- Sits on a robot's turning deck, where the cable harness comes up, and holds the harness's rubber clamp.
- Datum: the deck's face and the vertical axis. A steel sleeve of 50 mm outside and 44 mm bore ends flush with the deck.
- The clamp is split. Its groove is 42 mm across and 4 mm wide, between a 48 mm rim above and a 44 mm collar that sits in the sleeve.
- Six M5 threads in the deck, on a 74 mm circle, take button-head screws with 9.5 mm heads.
- A grease plug of 8 mm lies 58 mm from the axis and must stay free.
- Below the clamp the cables twist 165° each way; above it they lie still.
- 300 rings a year, for indoor use.

The clamp must not be pulled down the sleeve or pushed out of it while the cables twist. The ring therefore fills the clamp's groove: 42 mm bore, 4 mm thick, with the rim above and the collar below.

The load is only the cables' tug, so plastic will do. I turn it from black acetal rod, which needs no paint and is kind to cable sheaths, and drill the six 5.5 mm holes in a jig. A mould wouldn't pay for a few hundred plain rings.

The outside is 92 mm. That leaves about 6 mm of acetal beyond each screw hole and 8 mm to the grease plug. Both upper edges have a 1 mm chamfer, so that no cable lies on a sharp corner.

CAD program (CadQuery, mm):

```python
"""Deck ring."""

import cadquery as cq

CLEAR = {3: 3.4, 4: 4.5, 5: 5.5, 6: 6.6, 8: 9, 10: 11, 12: 13.5}  # clearance holes
HARNESS_HOLE = 42
DECK_RING_D, DECK_RING_CIRCLE, DECK_RING_T = 92, 74, 4

ring = (
    cq.Workplane("XY")
    .circle(DECK_RING_D / 2)
    .circle(HARNESS_HOLE / 2)
    .extrude(DECK_RING_T)
    .faces(">Z")
    .edges()
    .chamfer(1)
)
ring = (
    ring.faces(">Z")
    .workplane(origin=(0, 0, DECK_RING_T))
    .polarArray(DECK_RING_CIRCLE / 2, 0, 360, 6)
    .hole(CLEAR[5])
)

result = ring
```
